- A round guard of three sheet shells encloses the springs and magnets of a vibrating drive. This part bridges the joint between two shells, and one is needed at each joint.
- The shells have an outside radius of 220 mm and are 186 mm high. Between the end of one and the start of the next is a gap of 0.3°, or 1.2 mm.
- The part belongs to the shell that ends there, and must hold down the start of the next one.
- One M5 screw serves each joint. It sits 3° past the start of the next shell, 61 mm above the lower edge, and enters the iron mass behind.
- For tuning, the screws come out and the shells are slid round the drive. On the way they pass a fixed housing at 224.3 mm radius.
- The mass shakes at 100 Hz. Indoor use.
- Yearly need: 300.

With one screw at each joint, something has to tie the end of one shell to the start of the next. A lapping strip does that and also covers the gap.

It is cut by laser from 1.5 mm DC01 sheet and rolled to an inside radius of 220 mm, so it lies flat on both shells. At that thickness its outside is at 221.5 mm and passes the housing with some 2.8 mm to spare. A 5 mm strip would catch on it.

The strip spans 10°, about 38 mm. Some 16 mm lie on its own shell, which leaves room for spot welds, and 21 mm reach over the next. It runs the full 186 mm height, so the joint is covered from top to bottom.

The hole is 6.6 mm for an M5 screw. That play lets the shells be pulled tight round the mass before the screw is tightened. The strip is powder coated together with its shell.

CAD program (build123d, mm):

```python
"""Jacket strap. It laps over the next shell, and one screw holds both."""

from build123d import *

DOWN = (Align.CENTER, Align.CENTER, Align.MAX)
DRIVE_D = 440
JACKET_T, JACKET_H, JACKET_SCREW_Z, JACKET_SCREW_TURN = 1.5, 186, 61, 86
STRAP_ARC = (112.5, 122.5)
JACKET_HOLE = 6.6  # wide, so that the shells can be pulled tight on the counter mass
PACK_TURNS = (0, 120, 240)


def at(point, way=(0, 0, 1)):
    """A place whose z points along way."""
    return Location(Plane(origin=point, z_dir=way))


JACKET_SCREWS = [Rot(0, 0, JACKET_SCREW_TURN + turn) * at((DRIVE_D / 2, 0, JACKET_SCREW_Z), (1, 0, 0)) for turn in PACK_TURNS]


def holes(places, diameter, depth):
    """Holes that run against the z of each place."""
    with Locations(*places):
        Cylinder(diameter / 2, depth, align=DOWN, mode=Mode.SUBTRACT)


def make_jacket_sheet(radius, start, end):
    with BuildPart() as sheet:
        with BuildSketch(Plane.XZ.rotated((0, 0, JACKET_SCREW_TURN + start))):
            with Locations((radius, 0)):
                Rectangle(JACKET_T, JACKET_H, align=(Align.MAX, Align.MIN))
        revolve(axis=Axis.Z, revolution_arc=end - start)
        holes([screw * Pos(0, 0, JACKET_T) for screw in JACKET_SCREWS], JACKET_HOLE, 3 * JACKET_T)
    return sheet.part


result = make_jacket_sheet(DRIVE_D / 2 + JACKET_T, *STRAP_ARC)
```
